Design the top and sides of the housing round a robot's vision computer, 20 a year. The floor and front wall come as one piece of 2 mm steel sheet, 596 mm wide and 424 deep, whose front wall ends 408 mm above the floor's underside and has its two upper corners rounded to 2 mm. The computer stands on that floor, so the part carries only itself, its share of the rear cover and a 588 mm long steel bar, 20 high and 5 thick, fixed under its top with the bar's rear face 2 mm in from the rear edge. The rear stays open for a removable cover, 594 × 404 × 2 mm and 3.3 kg, which lies flush in the opening, screwed to this bar and to a like one on the floor. Indoor workshop air, with some dust.

One sheet bent twice gives the top and both sides, with no seam along the two upper side edges, where people see and touch it. Separate panels would need two more long welds.

I use 2 mm DC01, the same as floor and front wall, so that the pieces weld evenly. The outside is 600 wide, 410 high and 424 deep. That leaves 596 between the sides, which drop over the floor's edges and end flush with its underside. The top rests on the front wall at 408. The bends have a 2 mm inside radius. The rear cover has 1 mm of air to the top and to each side. The part has no holes: the cover's screws go into the bars, so it is only cut, bent, welded and powder-coated.

CAD program (CadQuery, mm):

```python
"""Box shell, the right way up: the floor's underside is at z = 992, the front at y = 426, and the middle at x = 0."""

import cadquery as cq

BOX, BOX_Y, BOX_Z, BOX_SHEET = (600, 424, 410), 426, 992, 2

(width, depth, height), t = BOX, BOX_SHEET
base = cq.Workplane("XY", origin=(0, BOX_Y, BOX_Z))

inside = (
    base.box(width - 2 * t, depth, height - t, centered=(True, False, False))
    .edges("|Y and >Z")
    .fillet(t)
)
shell = (
    base.box(width, depth, height, centered=(True, False, False))
    .edges("|Y and >Z")
    .fillet(2 * t)
    .cut(inside)
)

result = shell
```
